The front bearing of a motor must be held in its aluminium shield so that it locates the shaft both ways. Your part sits behind the bearing, on the armature's side. Take the bearing's rear face as zero. The outer ring is 40 mm in diameter, and its flat face runs in to 33 mm, where the seal begins. Inside turns a shaft collar of 24.4 mm. The shield's hub, 49 mm in diameter, stops 0.3 mm short of zero. Two M5 screws come through the shield from the front, 53 mm apart across the axis, and end 5 mm behind zero. The coil heads turn 17.7 mm behind zero. The shaft can push with 150 N toward the armature. The part is slipped over the shaft before the bearing is pressed on. 12,000 a year.

The screws come from outside and there is no reaching nuts behind the bearing, so the plate itself carries the threads. That sets its thickness: 5 mm gives an M5 screw one diameter of thread, and the screws end flush with its back. In mild steel this is ample for 75 N a screw plus the clamping force.

The hole is 33 mm. The plate then bears on the whole flat of the outer ring and touches neither the seal nor the collar, which it clears by 4.3 mm all round. Because the hub stops 0.3 mm short, the plate presses on the ring and not on the aluminium.

The outline is a 49 mm disc with two ears, 18 mm wide, round the screws, joined by 3 mm radii. It is flat, so it can be blanked and its 33 mm hole pierced in one die. The two tapping holes, 4.2 mm, are narrower than the plate is thick: a punch would soon break and would leave them torn and wider toward the die, with poor threads. They are drilled instead, then tapped, and the plate is zinc plated.

CAD program (CadQuery, mm):

```python
"""Retainer."""

import cadquery as cq

HUB_R = 24.5
FACE_SCREW_R = 26.5
RETAINER_T = 5
RETAINER_HOLE = 33

retainer = (
    cq.Workplane("XY")
    .circle(HUB_R)
    .extrude(RETAINER_T)
    .union(cq.Workplane("XY").slot2D(2 * FACE_SCREW_R + 18, 18).extrude(RETAINER_T))
    .edges("|Z")
    .filter(lambda e: abs(e.Center().x) < HUB_R)
    .fillet(3)
    .faces(">Z")
    .workplane()
    .hole(RETAINER_HOLE)
    .pushPoints([(FACE_SCREW_R, 0), (-FACE_SCREW_R, 0)])
    .hole(5)  # M5
)

result = retainer
```
